Each side of a toy rover has a rocking beam that carries two driven wheels and their idler gears, 200,000 beams a year. Distances run outward from the rover's middle plane, and from the pivot: a split boss 6.5 mm thick leaves the body at 15 mm and has barbs at 21.4 mm; stops reaching out to 17 mm, 5.1 to 6.3 mm from the pivot, stand 1.5 mm off lines 20° either side of straight down; idlers on 3 mm stems run from 23.2 mm outward, 7.25 mm fore and aft, with retaining shoulders at 20.4 mm; and wheels with 5.3 mm bores and hubs from 23.3 to 31.2 mm turn 16.5 mm fore and aft, 9.2 mm lower. The rover may weigh up to 0.8 N, and a hand may push it with 10 N.

The beam is an ABS channel, 4 mm deep, open toward the body, with 1.2 mm walls; its outer face at 23.0 mm clears the idlers by 0.2 mm. Where their stems run, the floor is 2.4 mm thick for a longer bearing.

The hub has a 6.7 mm bore and a step behind which the boss's barbs catch. A tab 3 mm wide under it meets the stops at 20° each way.

The wheels snap onto 5 mm stub axles, moulded in one with the beam. A barb of 0.5 mm means each leg bends 0.35 mm to pass the bore. So the stubs are hollow and slit for 10.5 mm of their 11.6 mm, which gives the legs length. The barbs catch at 31.4 mm, 0.2 mm beyond the wheels' hubs.

The barbs would lock the part in a plain mould. Windows through the beam's ends let the steel reach under them, so it opens straight.

The model, in FreeCAD:

```python
"""Bogie. x along the rover, y up, z out from the rover's middle."""

import FreeCAD as App
import Part
from FreeCAD import Vector
from math import cos, degrees, radians, sin, tan

WALL = 1.2
DRAFT, LEAST_DRAFT = 1, 0.6
LEAST_SLOPE = tan(radians(LEAST_DRAFT))
PLAY = 0.2  # running fits: on the diameter, and at each thrust face
BARB_W, WINDOW, SLIT, ROOT_R = 2.6, 1.2, 1.3, 0.3  # split pegs, and the mould's windows under their barbs
WHEEL_HUB_H = 4.8
STUB_D = 5
STUB_TIP = 3.2
STUB_BARB = 0.5
STUB_BORE = 2.7
STUB_SLIT = 10.5
WHEEL_Y = 26.4
BOGIE_HALF = 16.5
BOGIE_DROP = 9.2
BOGIE_IN, BOGIE_OUT, BOGIE_EYE_R, BOGIE_HUB_R, BOGIE_TAB_W = 19, 23, 5.5, 4.7, 3
BOGIE_BAR = [(-17, -4.2), (-17, -9), (-11.9, -8.6), (-8.3, -3.6), (8.3, -3.6), (11.9, -8.6), (17, -9), (17, -4.2), (11.3, 3.8), (-11.3, 3.8)]
BOGIE_BOSS_D = 6.5
BOGIE_CATCH_Y = 21.4
IDLER_X = 7.25
IDLER_STEM_D = 3
IDLER_BEARING_L = 2.4
BOX_HALF = 15
STUB_CATCH_Y = WHEEL_Y + WHEEL_HUB_H + PLAY
Z = Vector(0, 0, 1)


def polar(r, angle, origin=(0, 0)):
    return origin[0] + r * cos(radians(angle)), origin[1] + r * sin(radians(angle))


def turned(start, *steps):
    """Half the section (radius, height) of a round piece, revolved about z. A step is a point (straight), or a list of two points for an arc."""
    here = Vector(start[0], 0, start[1])
    edges = []
    for step in [*steps, start]:
        points = [Vector(r, 0, z) for r, z in (step if isinstance(step, list) else [step])]
        curve = Part.Arc(here, *points) if len(points) == 2 else Part.LineSegment(here, points[0])
        edges.append(curve.toShape())
        here = points[-1]
    return Part.Face(Part.Wire(edges)).revolve(Vector(0, 0, 0), Z, 360)


def rod(x, y, r, start, end, draft=DRAFT):
    """A cylinder along z that narrows from start to end."""
    length = abs(end - start)
    return Part.makeCone(r, r - length * tan(radians(draft)), length, Vector(x, y, start), Vector(0, 0, end - start))


def block(x0, x1, y0, y1, z0, z1):
    return Part.makeBox(x1 - x0, y1 - y0, z1 - z0, Vector(x0, y0, z0))


def normals(points):
    """The unit normal to the left of each side of a polygon."""
    found = []
    for k, (x, y) in enumerate(points):
        x1, y1 = points[(k + 1) % len(points)]
        found.append(Vector(y - y1, x1 - x, 0).normalize())
    return found


def inset(points, depth):
    """The points of a polygon, moved depth to the left of its direction."""
    sides = normals(points)
    moved = []
    for k, (x, y) in enumerate(points):
        way = (sides[k - 1] + sides[k]) * (depth / (1 + sides[k - 1].dot(sides[k])))
        moved.append((x + way.x, y + way.y))
    return moved


def drafted(points, z, depth):
    """An anticlockwise polygon raised from z, with drafted sides, and a cone at each inner corner."""
    shift = depth * tan(radians(DRAFT))
    sides = normals(points)
    low = [Vector(x, y, z) for x, y in points]
    high = [[Vector(x, y, z + depth)] for x, y in inset(points, shift)]
    faces = [Part.Face(Part.makePolygon(low + low[:1]))]
    for k, corner in enumerate(low):
        before, after = sides[k - 1], sides[k]
        if before.cross(after).z < 0:
            top = corner + Vector(0, 0, depth)
            high[k] = [top + way * shift for way in (before, (before + after).normalize(), after)]
            line = Part.LineSegment(corner, high[k][0]).toShape()
            faces.append(line.revolve(corner, Vector(0, 0, -1), degrees(before.getAngle(after))))
    rim = []
    for k, corner in enumerate(low):
        following = (k + 1) % len(low)
        start, end = high[k][-1], high[following][0]
        faces.append(Part.Face(Part.makePolygon([corner, low[following], end, start, corner])))
        if len(high[k]) == 3:
            rim.append(Part.Arc(*high[k]).toShape())
        rim.append(Part.LineSegment(start, end).toShape())
    faces.append(Part.Face(Part.Wire(rim)))
    return Part.makeSolid(Part.makeShell(faces))


def barb_windows(d, catch, depth=2):
    """The way by which the mould reaches the underside of a split peg's barbs, from depth under its foot."""
    r, foot, more, half = d / 2, d / 2 - catch * LEAST_SLOPE, (catch + depth) * LEAST_SLOPE, BARB_W / 2
    ring = turned((foot - depth * LEAST_SLOPE, -depth), (r + WINDOW, -depth), (r + WINDOW - more, catch), (r, catch))
    across = [(-half - more, -depth), (half + more, -depth), (half, catch), (-half, catch), (-half - more, -depth)]
    band = Part.Face(Part.makePolygon([Vector(-d, y, z) for y, z in across])).extrude(Vector(2 * d, 0, 0))
    return ring.common(band)


def split_peg(d, catch, tip, bore, slit, barb):
    """A hollow peg from z = 0, slit so deep, with a barb on +x and on -x whose catching face lies at z = catch."""
    r, end, foot, mouth = d / 2, catch + tip, d / 2 + catch * LEAST_SLOPE, SLIT / 2 + slit * LEAST_SLOPE
    across = [(-mouth, end), (-SLIT / 2, end - slit), (SLIT / 2, end - slit), (mouth, end), (-mouth, end)]
    gap = Part.Face(Part.makePolygon([Vector(x, -d, z) for x, z in across])).extrude(Vector(0, 2 * d, 0))
    gap = gap.makeFillet(ROOT_R, [e for e in gap.Edges if e.BoundBox.YLength > d and e.CenterOfMass.z < end - slit + 0.01])
    barbs = turned((0, catch), (r + barb, catch), (r + barb, catch + 0.2), (r - 0.15, end), (0, end))
    barbs = barbs.common(block(-d, d, -BARB_W / 2, BARB_W / 2, 0, end))
    peg = turned((0, 0), (foot + ROOT_R, 0), [polar(ROOT_R, 225, (foot + ROOT_R, ROOT_R)), (foot, ROOT_R)], (r, catch), (r - 0.08, end - 0.5), (r - 0.3, end), (0, end))
    peg = peg.fuse(barbs).removeSplitter()
    peg = peg.cut(barb_windows(d, catch))
    peg = peg.cut(rod(0, 0, bore / 2, end, 0, LEAST_DRAFT))
    return peg.cut(gap).removeSplitter()


BOGIE_AXLES = [(-BOGIE_HALF, -BOGIE_DROP), (BOGIE_HALF, -BOGIE_DROP)]

depth, bore = BOGIE_OUT - BOGIE_IN, (BOGIE_BOSS_D + PLAY) / 2
bogie = drafted(BOGIE_BAR, BOGIE_IN, depth)
for x, y in BOGIE_AXLES:
    bogie = bogie.fuse(rod(x, y, BOGIE_EYE_R, BOGIE_IN, BOGIE_OUT))
bogie = bogie.removeSplitter()
bogie = bogie.cut(drafted(inset(BOGIE_BAR, WALL), BOGIE_IN, depth - WALL))
for x, y in BOGIE_AXLES:
    bogie = bogie.cut(rod(x, y, BOGIE_EYE_R - WALL, BOGIE_IN, BOGIE_OUT - WALL))
bogie = bogie.removeSplitter()
# the floor is thicker where the idlers run
bogie = bogie.fuse(block(-IDLER_X - 2.5, IDLER_X + 2.5, -3, 3, BOGIE_OUT - IDLER_BEARING_L, BOGIE_OUT)).removeSplitter()
# hub, with the tab that meets the body's stops
bogie = bogie.fuse(turned((0, BOX_HALF + PLAY), (BOGIE_HUB_R - 0.1, BOX_HALF + PLAY), (BOGIE_HUB_R + 0.05, BOGIE_OUT - WALL), (BOGIE_HUB_R, BOGIE_OUT), (0, BOGIE_OUT))).removeSplitter()
bogie = bogie.fuse(block(-BOGIE_TAB_W / 2, BOGIE_TAB_W / 2, -6.2, -4, BOX_HALF + 1.1, BOGIE_IN)).removeSplitter()
bogie = bogie.cut(turned((0, BOX_HALF), (bore + 0.5, BOX_HALF), (bore + 0.06, BOX_HALF + 0.6), (bore, BOGIE_CATCH_Y - PLAY), (bore + 0.45, BOGIE_CATCH_Y - PLAY), (bore + 0.45, BOGIE_OUT), (0, BOGIE_OUT)))
for x in (-IDLER_X, IDLER_X):
    bogie = bogie.cut(Part.makeCylinder((IDLER_STEM_D + PLAY) / 2, depth, Vector(x, 0, BOGIE_IN)))
windows = barb_windows(STUB_D, STUB_CATCH_Y - BOGIE_OUT)
peg = split_peg(STUB_D, STUB_CATCH_Y - BOGIE_OUT, STUB_TIP, STUB_BORE, STUB_SLIT, STUB_BARB)
for x, y in BOGIE_AXLES:
    foot = Vector(x, y, BOGIE_OUT)
    bogie = bogie.cut(windows.translated(foot))
    bogie = bogie.fuse(peg.translated(foot)).removeSplitter()
    bogie = bogie.cut(Part.makeCylinder(1.1, depth, Vector(x, y, BOGIE_IN)))

result = bogie.removeSplitter()
Part.show(result)
```
